An insulating base is wanted for the start switch inside a motor's rear shield. It carries a spring leaf, a fixed contact and two terminals, and holds their leads.
- X runs outward from the shaft's axis, Y across.
- Shield: two bosses tapped M4 at X 48, Y ±17. Their ends lie 3 mm behind the plane on which the leaf must seat; this sets the contact pressure.
- Bearing hub: 48 mm across, and its end stands 0.5 mm in front of the bosses.
- Shield wall: radius 76 mm.
- Leaf and one terminal: 2 mm rivets at X 65, Y ±4. Fixed contact and the other terminal: 2 mm rivets at X 33, Y 0 and −8.
- Two leads to be tied down, at X 55, Y −30 along X, and at X 48, Y 35 along Y.
- The contacts press with about 3 N and switch 5.3 A on a 115 V branch.
- The motor's inside runs hot, within class B limits.
- 20,000 a year, for 20,000 hours without adjustment.

Rivets and screws squeeze this board for years in a hot motor. A thermoplastic would creep under them and the contacts would lose their setting, so it is moulded in bakelite, a thermoset.

It is a flat plate 3 mm thick, which puts the leaf at its height straight off the bosses. One thickness all over cures evenly, and the edges have 1° of draft to leave the mould.

The hub reaches 0.5 mm past the board's back, so the inner edge stays at X 26, 2 mm clear of it. The rivet nearest to the hub has a tail 3.5 mm across, which leaves 33 − 1.75 − 24 = 7.25 mm to earthed metal. The outer corners are cut back and rounded to stay inside the shield's wall.

Screw holes are 4.5 mm and rivet holes 2.1 mm. Beside each lead a 3.5 mm hole lets a tie pass through and round the board's edge. A pull on the lead then stops at the board and doesn't reach the terminal.

The part in CadQuery (millimetres):

```python
"""Switch board."""

import math

import cadquery as cq

SCREW_HOLE = 4.5
BOARD_T = 3
BOARD_SCREWS = ((48, -17), (48, 17))
LEAF_ROOT = 65
CONTACT_X = 33
RIVET_HOLE = 2.1
RIVET_PITCH = 8
TIES, TIE_HOLE = ((55, -30, 0), (48, 35, 90)), 3.5  # where the two leads lie on the board, and which way


def outline(*corners):
    """A sketch through corners (x, y, radius); the third number rounds that corner."""
    points = [(x, y) for x, y, _ in corners]
    sketch = cq.Sketch().polygon(points + points[:1])
    for x, y, radius in corners:
        sketch = sketch.reset().vertices(cq.NearestToPointSelector((x, y, 0))).fillet(radius)
    return sketch.reset()


TERMINALS = ((LEAF_ROOT, -RIVET_PITCH / 2, 1), (CONTACT_X, 0, -1))  # x, y, way along y
RIVET_HOLES = [(x, y + way * d) for x, y, way in TERMINALS for d in (0, RIVET_PITCH)]
TIE_HOLES = [
    (x - TIE_HOLE * math.sin(math.radians(a)), y + TIE_HOLE * math.cos(math.radians(a)))
    for x, y, a in TIES
]

board = (
    cq.Workplane("XY")
    .placeSketch(
        outline(
            (26, -33, 3), (61, -33, 3), (71, -14, 6), (71, 18, 6), (65, 28, 3),
            (51, 28, 2), (51, 41, 3), (38, 41, 3), (26, 15, 6),
        )
    )
    .extrude(-BOARD_T, taper=1)
    .pushPoints(BOARD_SCREWS)
    .hole(SCREW_HOLE)
    .pushPoints(RIVET_HOLES)
    .hole(RIVET_HOLE)
    .pushPoints(TIE_HOLES)  # a tie goes through each and round the edge
    .hole(TIE_HOLE)
)

result = board
```
